This part is the frame of a steered wheel module and bolts it to a robot's chassis. Heights are from its lower end; the steering axis runs up its middle.

- It holds three blocks, each 42.9 mm square, centred at 8, 40 and 64 mm. Each has M4 threads in two opposite faces, 16 mm either side of the axis.
- A servo bracket is screwed between the same two sides, 16 mm from the axis, at 16 and 32 mm.
- The two lower blocks come ready mounted on their tube and must enter from one side. A 40 mm gear at 47 to 53 mm meshes through that side with its twin, 38.4 mm away.
- The chassis has 48 mm members, 4 mm holes on an 8 mm grid and 14 mm holes every 24 mm. Screws sit on a 16 mm square or a 24 mm circle round each 14 mm hole. Two rows must stay free above the top block.
- A knock puts 518 N on the lowest block and 368 N, reversed, on the middle one.
- Indoor use; 100 a year.

The lower blocks must enter sideways and still be screwed from two opposite faces, so the section is a U: two flanges, a web and an open side for the gears. A closed tube would shut the gears in. U-section 48 mm wide with 2.5 mm walls leaves 43 mm inside, 0.1 more than the blocks, which tie the flanges together once they are screwed.

I saw 6063 section to 96 mm, four cells of 24. The top block ends below 72 mm, so the rows at 80 and 88 stay free for the chassis.

All three walls get the same milled pattern: 14 mm bores every 24 mm, and 4.1 mm holes 16 mm either side of the centre line. Short slots round each bore take screws on either the 16 mm square or the 24 mm circle.

If four screws share the 518 N, each presses 130 N on 4 x 2.5 mm of wall, or 13 MPa. The wall has plenty in hand.

The model, in build123d:

```python
"""Channel."""

from math import sqrt
from build123d import *

PILOT_D = 14
CHANNEL_W, CHANNEL_L, CHANNEL_WALL = 48, 96, 2.5
GRID, CELL, GRID_HOLE = 8, 24, 4.1
CELLS = [CELL * k for k in range(1, CHANNEL_L // CELL)]
ROWS = [z for z in range(GRID, CHANNEL_L, GRID) if z % CELL]
SCREW_X = 2 * GRID
NEAR, FAR = GRID * sqrt(2), CELL / 2  # the slots join these two bolt circles
ROUND_HOLES = [(s * SCREW_X, z) for s in (-1, 1) for z in ROWS]
SLOTS = [((s * FAR, z), (s * SCREW_X, z)) for z in CELLS for s in (-1, 1)]
SLOTS += [((0, z + NEAR), (0, z + CELL - NEAR)) for z in [0, *CELLS]]
SLOTS += [((s * GRID, z + t * GRID), (s * FAR / sqrt(2), z + t * FAR / sqrt(2)))
          for z in [0, *CELLS, CHANNEL_L] for s in (-1, 1) for t in (-1, 1) if z + t * GRID in ROWS]

with BuildSketch() as pattern:
    with Locations(*[(0, z) for z in CELLS]):
        Circle(PILOT_D / 2)
    with Locations(*ROUND_HOLES):
        Circle(GRID_HOLE / 2)
    for a, b in SLOTS:
        SlotCenterPoint(((a[0] + b[0]) / 2, (a[1] + b[1]) / 2), b, GRID_HOLE)
with BuildPart() as channel:
    with BuildSketch():
        Rectangle(CHANNEL_W, CHANNEL_W)
        with Locations((CHANNEL_WALL, 0)):
            Rectangle(CHANNEL_W, CHANNEL_W - 2 * CHANNEL_WALL, mode=Mode.SUBTRACT)
    extrude(amount=CHANNEL_L)
    extrude(Plane.XZ * pattern.sketch, CHANNEL_W, both=True, mode=Mode.SUBTRACT)
    extrude(Plane.YZ * pattern.sketch, -CHANNEL_W, mode=Mode.SUBTRACT)

result = channel.part
```
